Through this wheel a worm turns an instrument platform, with up to 83 N m at the teeth. If the platform jams, the motor stalls with 2.4 kN on them. Heights are from the wheel's seat, a flat turning ring 165 mm across.

- The worm is hardened steel: one start, right hand, lead 6.65 mm, pressure angle 20°, pitch diameter 25.4 mm, crest 29.3 mm. Its axis lies 114.3 mm from the platform's, at 2.5 mm.
- A neck of 141.96 mm centres the wheel. Eight M4 threads lie below the seat, on 151 mm.
- The instrument's flange, 152 mm across, sits on the neck at 7.5 mm and must not touch the wheel.
- A dial of 161 mm bore and 2 mm thickness lies on the wheel at 17 mm, with four M2.5 screws on 182 mm.
- A fixed wall, 171 to 183 mm across, rises to −0.5 mm. Keep dust from passing over it.

The wheel stays on in bakes at 150 °C. At 60 a year we can't pay for a special gear cutter.

The worm's position fixes the tooth count: (2 × 114.3 − 25.4) × π / 6.65 = 96. At a pitch radius of 101.6 mm the teeth carry 83 / 0.1016 = 0.82 kN. Where one tooth bears alone, a jam's 2.4 kN act about 2.1 mm above its root, which is 4.5 mm thick: 2400 × 2.1 × 6 / (14 × 4.5²) = 107 MPa. Cast aluminium bronze yields at 180 or more.

Flanks and roots wrap the worm, so it bears on lines across the 14 mm face. A stock hob can't cut that shape, so the teeth are milled in five axes. The blank is turned from cast tube, with throat, web and bore in one chucking, so that the teeth run true. Aluminium bronze slides well on a hard steel worm.

The web is 7 mm thick and ends 0.5 mm below the instrument's flange. Counterbores 4 mm deep sink the M4 heads. The well above is 159 mm wide, which leaves 3.5 mm round the flange, and a 160.7 mm spigot centres the dial.

The rim is 185 mm inside and clears the fixed wall by 1 mm. A groove 1.25 mm deep holds a 2 mm O-ring, which the wall squeezes by 12%.

CAD program (CadQuery, mm):

```python
"""Worm wheel. Its teeth lie about z = 0, and are run in on their own worm; the web sits on the turning ring, and the hub carries the dial.

The seat from which the brief counts its heights lies at z = -2.5. Names in _H are heights above the fixed base's lower face, 38.5 below that seat.
"""

from math import atan2, cos, hypot, pi, radians, sin, sqrt, tan
import cadquery as cq


class Screw:
    def __init__(self, d, length, tapped=None):  # thread diameter, length, depth of the thread in a blind hole
        self.d, self.length, self.tapped = d, length, tapped


WHEEL_SCREW = Screw(4, 12, 7)
DIAL_SCREW = Screw(2.5, 8, 7)
PITCH = {2: 0.4, 2.5: 0.45, 3: 0.5, 4: 0.7, 5: 0.8, 6: 1, 8: 1.25, 10: 1.5}
TAP_DRILL = {2: 1.6, 2.5: 2.05, 3: 2.5, 4: 3.3, 5: 4.2, 6: 5, 8: 6.8, 10: 8.5}
CLEAR = {2: 2.4, 2.5: 2.9, 3: 3.4, 4: 4.5, 8: 8.4}
DRILL_POINT = 140
EDGE = 0.5  # chamfer of edges and lead-ins
LASER_PLAY = 0.3  # play of the spigot in the dial's bore, which is cut by laser
NECK_D = 142
BEARING_W = 8
BEARING_H = 27
BEARING_TOP_H = BEARING_H + BEARING_W
INNER_RETAINER_T = 3.5
DUST_SEAL_BORE, DUST_SEAL_CORD = 175, 2
DUST_GROOVE_W, DUST_GROOVE_DEEP = 3, 1.25  # the ring, 60 Shore A and greased, is squeezed 12% and drags about 5 N m
TEETH, LEAD, PRESSURE_ANGLE = 96, 6.65, 20
CENTRES, AXIS_H = 114.3, 41
WHEEL_PITCH_D = TEETH * LEAD / pi
WHEEL_RIM_D, WHEEL_FACE, WHEEL_BEVEL, THROAT_R = 208, 14, 1.5, 11
FLANK_PAST, ROOT_ROUND = 0.15, 0.55  # the flanks run this far past the worm's crest, and the round root this much deeper
WHEEL_H = BEARING_TOP_H + INNER_RETAINER_T
WHEEL_RIM_BORE, WHEEL_HUB_D = 185, 192
WELL_D, WELL_H = 159, 45.5  # room for the mating CF100 flange
WHEEL_CIRCLE, WHEEL_SCREWS, WHEEL_COUNTERBORE = 151, 8, 7.4
WHEEL_HOLE_ANGLE = 9.5  # from a tooth to the first screw
WORM_PITCH_D = 2 * CENTRES - WHEEL_PITCH_D
WORM_D = 29.3
DIAL_BORE = 161
DIAL_H = 55.5
DIAL_T = 2
DIAL_CIRCLE = 182
DIAL_SCREWS = 4


def half_section(*points):
    """The sketch of a turned piece through points (radius, z)."""
    return cq.Workplane("XZ").polyline(points).close()


def tapped(screw):
    """A blind tapped hole, drilled two pitches deeper than its thread."""
    drill, depth = TAP_DRILL[screw.d] / 2, screw.tapped + 2 * PITCH[screw.d]
    return half_section(
        (0, 0), (screw.d / 2, 0), (screw.d / 2, -screw.tapped), (drill, -screw.tapped),
        (drill, -depth), (0, -depth - drill / tan(radians(DRILL_POINT / 2))),
    ).revolve(360, (0, 0, 0), (0, 1, 0)).val()


def wheel_flank(x, z, side):
    """The place on a flank of the gap on +x that the worm's thread touches at that x and z, as the two roll together."""
    inward, lean = CENTRES - x, side * tan(radians(PRESSURE_ANGLE))
    radius = hypot(inward, z)
    along = LEAD * (atan2(z, inward) / (2 * pi) + side / 4) - lean * (radius - WORM_PITCH_D / 2)
    slope = LEAD * z / (2 * pi * radius**2) + lean * inward / radius
    touch = (WHEEL_PITCH_D / 2 - x) / slope  # there the flank's normal passes through the pitch line
    turn = 2 * (along - touch) / WHEEL_PITCH_D
    return x * cos(turn) - touch * sin(turn), x * sin(turn) + touch * cos(turn)


def tooth_gap():
    """The room that the worm's thread sweeps: flanks and root wrap the worm, which bears on lines across the face."""
    sections = []
    for z in (k * (WHEEL_FACE / 2 + EDGE) / 2 for k in range(-2, 3)):
        foot, tip = CENTRES - sqrt((WORM_D / 2 + FLANK_PAST) ** 2 - z**2), WHEEL_RIM_D / 2
        left, right = ([wheel_flank(x, z, side) for x in (foot, (foot + tip) / 2, tip)] for side in (1, -1))
        root = ((left[0][0] + right[0][0]) / 2 - ROOT_ROUND, (left[0][1] + right[0][1]) / 2)
        sections.append(
            cq.Workplane("XY", origin=(0, 0, z))
            .moveTo(*left[2])
            .threePointArc(left[1], left[0])
            .threePointArc(root, right[0])
            .threePointArc(right[1], right[2])
            .close()
            .val()
        )
    return cq.Solid.makeLoft(sections)


toothed = True

web, floor, seat = (height - AXIS_H for height in (WHEEL_H, WELL_H, DIAL_H))
half, top = WHEEL_FACE / 2, seat + DIAL_T
rim, hub, spigot, well, bore = (d / 2 for d in (WHEEL_RIM_D, WHEEL_HUB_D, DIAL_BORE - LASER_PLAY, WELL_D, NECK_D))
wheel = half_section(
    (WHEEL_RIM_BORE / 2, -half), (rim - WHEEL_BEVEL, -half), (rim, WHEEL_BEVEL - half), (rim, half - WHEEL_BEVEL),
    (rim - WHEEL_BEVEL, half), (hub, half), (hub, seat), (spigot, seat), (spigot, top), (well + EDGE, top),
    (well, top - EDGE), (well, floor), (bore, floor), (bore, web + EDGE), (bore + EDGE, web),
    (WHEEL_RIM_BORE / 2, web),
).revolve(360, (0, 0, 0), (0, 1, 0))

# throat, and groove of the dust seal
wheel = wheel.cut(
    cq.Workplane("XZ")
    .moveTo(CENTRES, 0)
    .circle(THROAT_R)
    .moveTo((DUST_SEAL_BORE + DUST_SEAL_CORD) / 2, web)
    .rect(DUST_GROOVE_W, 2 * DUST_GROOVE_DEEP)
    .revolve(360, (0, 0, 0), (0, 1, 0))
)

wheel = (
    wheel.copyWorkplane(cq.Workplane("XY", origin=(0, 0, floor)))
    .polarArray(WHEEL_CIRCLE / 2, WHEEL_HOLE_ANGLE, 360, WHEEL_SCREWS)
    .cboreHole(CLEAR[WHEEL_SCREW.d], WHEEL_COUNTERBORE, WHEEL_SCREW.d)
)

dial_hole = tapped(DIAL_SCREW)
wheel = wheel.cut(
    cq.Workplane("XY", origin=(0, 0, seat))
    .polarArray(DIAL_CIRCLE / 2, WHEEL_HOLE_ANGLE, 360, DIAL_SCREWS)
    .eachpoint(lambda place: dial_hole.moved(place), True)
)

if toothed:
    gap = tooth_gap()
    wheel = wheel.cut(
        cq.Workplane("XY")
        .polarArray(0, 180 / TEETH, 360, TEETH)
        .eachpoint(lambda place: gap.moved(place), True)
    )

result = wheel
```
